This fixed frame joins a handler's mounting plate to two slides; the handler carries it, so grams count. Measure forward and sideways from the centre of the mounting face: a 5 mm pin at 0, a 4 mm diamond pin at -30, both 5 mm proud, and M4 screws at ±15.5. A 20 mm wide ball carriage sits on an outward face at +46, centred 34 mm forward, on two M3 screws 15 mm apart across the thickness; a 9 × 45 mm rail sits on an outward face at -54.5, with M3 screws 14 and 34 mm forward. The first slide's tongue, 3 mm wide and 1 mm thick, reaches in to +44.5 and must stop with its front face 22.5 mm forward, and again 20.5 mm further back. The second slide closes on the frame's front end, 48 mm forward. Each pushes with 15 N; 200 are needed yearly.

The neighbours sit at the two ends of a span of about 100 mm, so I make a C: a spine 12 mm deep and 15 mm thick, with an arm to each guide. The open middle saves mass and lets a driver reach the carriage screws from inside. Those screws lie 7.5 mm off the middle plane. The rail's foot is 11 mm thick, so its face is only 5.5 mm off and the driver passes.

It is milled from 6061-T6 plate; the 6 mm inside corners suit an ordinary cutter. Both guide seats and their shoulders come from one set-up, which keeps them parallel. The shoulders are 1 mm high beside the rail and 2 mm beside the carriage.

Pockets from both faces leave 4.5 mm under the carriage screws and a 3.5 mm web between. A closed slot, 2 mm deep, clears the tongue by 0.5 mm and stops it at both ends. The required travel leaves its rear wall only 1 mm thick.

CAD program (FreeCAD, mm):

```python
"""Bridge."""

import math
import FreeCAD as App
import Part
from FreeCAD import Vector

PITCH = {1.2: 0.25, 2: 0.4, 3: 0.5, 4: 0.7, 5: 0.8}  # ISO metric coarse
CLEARANCE = {2: 2.2, 3: 3.4, 4: 4.5}  # ISO 273: fine for M2, medium for the others
LEAD_IN = 0.3  # chamfer on bores and spigots
REAM_STOCK, REAM_SHORT = 0.2, 0.6  # left in a hole for its reamer, which stops short of the drill's point
DRILL_POINT = 140
PAD_T = 21  # where a carriage is screwed on
SPINE_T = 15
SEAT_T = 11  # where a rail is screwed on
UNDER = 11.5  # from the middle plane down to the back of a carriage's shoulder
RAIL_W = 9
CARRIAGE_L = 22
CARRIAGE_W = 20
GUIDE_SCREW = 3
CARRIAGE_HOLES = 15
TAPPED_RAIL_L = 43.5
BORED_RAIL_PITCH = 20  # the standard pitch
SHOULDER_H = 1  # reference shoulder under each rail
LEDGE_H = 2  # reference shoulder under each carriage
STOP_T = 1
SLOT_W, SLOT_R, SLOT_DEPTH = 9, 3, 2  # stop slots, sunk under the level of the carriages' seats
SEAL_GAP = 0.5  # left between plate and wiper seal when the tongue meets the end of its slot
SPINE_W, SPINE_END, INSIDE_R, SPINE_CHAMFER = 12, -50, 6, 0.4
BLOCK_X0, BLOCK_X1, BLOCK_Y0, BLOCK_Y1 = -41, -25, 32, 46  # carries the upper carriage
BAND_Y, LEDGE_X = 44, -26  # a band rises from the block's underside, and runs on as the carriage's shoulder
POCKET_W, POCKET_R, POCKET_WALL, POCKET_WEB = 11, 2, 4.5, 3.5
FOOT_X, FOOT_Y0, FOOT_Y1, FOOT_RAMP_X = -48, -54.5, -36.5, -17.5  # carries the lower rail
MOUNT_Y = 15.5
MOUNT_SCREW, MOUNT_DOWEL = 4, 5  # M4 threads and an H7 hole
CLOCK_D, CLOCK_Y, CLOCK_DEPTH = 4, -30, 6  # blind H7 hole for the machine's diamond pin
FOOT_TAP = 7
UPPER_CARRIAGE_X = -34
BORED_RAIL_X = -24
BORED_RAIL_HOLES = [BORED_RAIL_X + k * BORED_RAIL_PITCH / 2 for k in (-1, 1)]
NOSE_X = -104
TAPPED_RAIL_X = UPPER_CARRIAGE_X - NOSE_X + CARRIAGE_L / 2 + SEAL_GAP - TAPPED_RAIL_L / 2
UPPER_TRAVEL = TAPPED_RAIL_L - CARRIAGE_L - 2 * SEAL_GAP
UPPER_SLOT_X0 = NOSE_X + TAPPED_RAIL_X + TAPPED_RAIL_L / 2  # in the bridge
UPPER_SLOT_X1 = UPPER_SLOT_X0 + STOP_T + UPPER_TRAVEL


def point_length(d):
    return d / 2 / math.tan(math.radians(DRILL_POINT / 2))


def tap_drill(d, depth):
    """Diameter and depth of the hole that is drilled for a blind thread."""
    return round(d - PITCH[d], 2), depth + 2 * PITCH[d]


def reamer_drill(d, depth):
    """Diameter and depth of the hole that is drilled for a blind reamed one."""
    return round(d - REAM_STOCK, 2), depth + REAM_SHORT


def polygon(points):
    """A face with straight sides through the points."""
    return Part.Face(Part.makePolygon([*points, points[0]]))


def half_section(points):
    """A closed (radius, z) outline to revolve about Z."""
    return polygon([Vector(r, 0, z) for r, z in points])


def bore(*steps, lead_in=LEAD_IN, blind=True):
    """The room of a stepped hole that runs down from z = 0; each step is (diameter, depth)."""
    mouth = steps[0][0] / 2
    points, top = [(0, 0)] + [(mouth + lead_in, 0)] * bool(lead_in), lead_in
    for (d, depth), (next_d, _) in zip(steps, [*steps[1:], (0, 0)]):
        points += [(d / 2, -top), (d / 2, -depth)]
        top = depth + point_length(d - next_d) * bool(blind or next_d)
    return half_section([*points, (0, -top)]).revolve(Vector(0, 0, 0), Vector(0, 0, 1), 360)


def tapped(d, depth):
    return bore((d, depth), tap_drill(d, depth))


def through(d, depth, lead_in=LEAD_IN):
    return bore((d, depth), lead_in=lead_in, blind=False)


def facing(origin, normal):
    return App.Placement(Vector(*origin), App.Rotation(Vector(0, 0, 1), Vector(*normal))).toMatrix()


def rounded_box(length, width, height, corner, axis, radius):
    """A box whose edges along the axis are rounded."""
    box = Part.makeBox(length, width, height, corner)
    edges = [e for e in box.Edges if abs(e.tangentAt(e.FirstParameter).dot(axis)) > 0.99]
    return box.makeFillet(radius, edges)


block_ramp, foot_ramp, band_ramp = (PAD_T - SPINE_T) / 2, (SPINE_T - SEAT_T) / 2, UNDER - PAD_T / 2

outline = [(0, FOOT_Y0), (0, BLOCK_Y1), (BLOCK_X0, BLOCK_Y1), (BLOCK_X0, BLOCK_Y0), (-SPINE_W, BLOCK_Y0),
           (-SPINE_W, FOOT_Y1), (FOOT_X, FOOT_Y1), (FOOT_X, FOOT_Y0)]
bridge = polygon([Vector(x, y, -PAD_T / 2) for x, y in outline]).extrude(Vector(0, 0, PAD_T))
inside = [e for e in bridge.Edges
          if abs(e.CenterOfMass.x + SPINE_W) < 1e-6 and abs(e.CenterOfMass.z) < 1e-6]
bridge = bridge.makeFillet(INSIDE_R, inside)

# Band under the block, and the reference shoulder of the size 9 carriage
band = polygon([Vector(BLOCK_X0, y, z) for y, z in (
    (BAND_Y, -PAD_T / 2), (BAND_Y + band_ramp, -UNDER), (BLOCK_Y1, -UNDER), (BLOCK_Y1, -PAD_T / 2))])
band = band.extrude(Vector(BLOCK_X1 - BLOCK_X0, 0, 0))
ledge = Part.makeBox(LEDGE_X - BLOCK_X0, LEDGE_H, UNDER - CARRIAGE_W / 2, Vector(BLOCK_X0, BLOCK_Y1, -UNDER))
bridge = bridge.fuse(band).removeSplitter().fuse(ledge).removeSplitter()

# Both faces fall from the carriage block to the spine, and from the spine to the foot
block_side = [(BLOCK_X1 - band_ramp, UNDER), (BLOCK_X1 + block_ramp, SPINE_T / 2), (0, SPINE_T / 2), (0, UNDER)]
foot_side = [(FOOT_X, SEAT_T / 2), (FOOT_RAMP_X, SEAT_T / 2), (FOOT_RAMP_X + foot_ramp, SPINE_T / 2),
             (0, SPINE_T / 2), (0, PAD_T / 2), (FOOT_X, PAD_T / 2)]
for points, end_y in ((block_side, BLOCK_Y1), (foot_side, FOOT_Y0)):
    for k in (-1, 1):
        room = polygon([Vector(x, 0, k * z) for x, z in points]).extrude(Vector(0, end_y, 0))
        bridge = bridge.cut(room)

# On top the spine ends short of the rail; underneath it runs on to the foot's edge
bridge = bridge.cut(Part.makeBox(-FOOT_X, SPINE_END - FOOT_Y0, (PAD_T - SEAT_T) / 2,
                                 Vector(FOOT_X, FOOT_Y0, SEAT_T / 2))).removeSplitter()

# The spine's edges round the opening are broken
rim = [e for e in bridge.Edges
       if abs(abs(e.CenterOfMass.z) - SPINE_T / 2) < 1e-6
       and FOOT_Y1 < e.CenterOfMass.y < BLOCK_Y0 + SPINE_CHAMFER
       and BLOCK_X1 < e.CenterOfMass.x < -SPINE_W / 2]
bridge = bridge.makeChamfer(SPINE_CHAMFER, rim)

# Seat of the size 9 rail: reference shoulder and threads
shoulder = Part.makeBox(-FOOT_X, SHOULDER_H, (SEAT_T - RAIL_W) / 2,
                        Vector(FOOT_X, FOOT_Y0 - SHOULDER_H, -SEAT_T / 2))
bridge = bridge.fuse(shoulder).removeSplitter()
for x in BORED_RAIL_HOLES:
    bridge = bridge.cut(tapped(GUIDE_SCREW, FOOT_TAP).transformed(facing((x, FOOT_Y0, 0), (0, -1, 0))))

# Pockets and holes for the screws of the size 9 carriage
pocket_l = 2 * (BLOCK_Y1 - POCKET_WALL - BLOCK_Y0)
for k, z in ((-1, -POCKET_WEB / 2 - PAD_T / 2), (1, POCKET_WEB / 2)):
    corner = Vector(UPPER_CARRIAGE_X - POCKET_W / 2, BLOCK_Y0 - pocket_l / 2, z)
    bridge = bridge.cut(rounded_box(POCKET_W, pocket_l, PAD_T / 2, corner, Vector(0, 0, 1), POCKET_R))
    hole = through(CLEARANCE[GUIDE_SCREW], POCKET_WALL, lead_in=0)
    bridge = bridge.cut(hole.transformed(facing((UPPER_CARRIAGE_X, BLOCK_Y1, k * CARRIAGE_HOLES / 2), (0, 1, 0))))

# The ends of this slot stop the upper slide both ways
bridge = bridge.cut(rounded_box(UPPER_SLOT_X1 - UPPER_SLOT_X0, SLOT_DEPTH, SLOT_W,
                                Vector(UPPER_SLOT_X0, BLOCK_Y1 - SLOT_DEPTH, -SLOT_W / 2), Vector(0, 1, 0), SLOT_R))

# Two screws and a dowel hold the spine in the machine
for y, d in ((-MOUNT_Y, MOUNT_SCREW), (0, MOUNT_DOWEL), (MOUNT_Y, MOUNT_SCREW)):
    bridge = bridge.cut(through(d, SPINE_W).transformed(facing((0, y, 0), (1, 0, 0))))

# A second pin, off centre, clocks the head and lets it on one way only
clock = bore((CLOCK_D, CLOCK_DEPTH), reamer_drill(CLOCK_D, CLOCK_DEPTH))
bridge = bridge.cut(clock.transformed(facing((0, CLOCK_Y, 0), (1, 0, 0))))

result = bridge.removeSplitter()
Part.show(result)
```
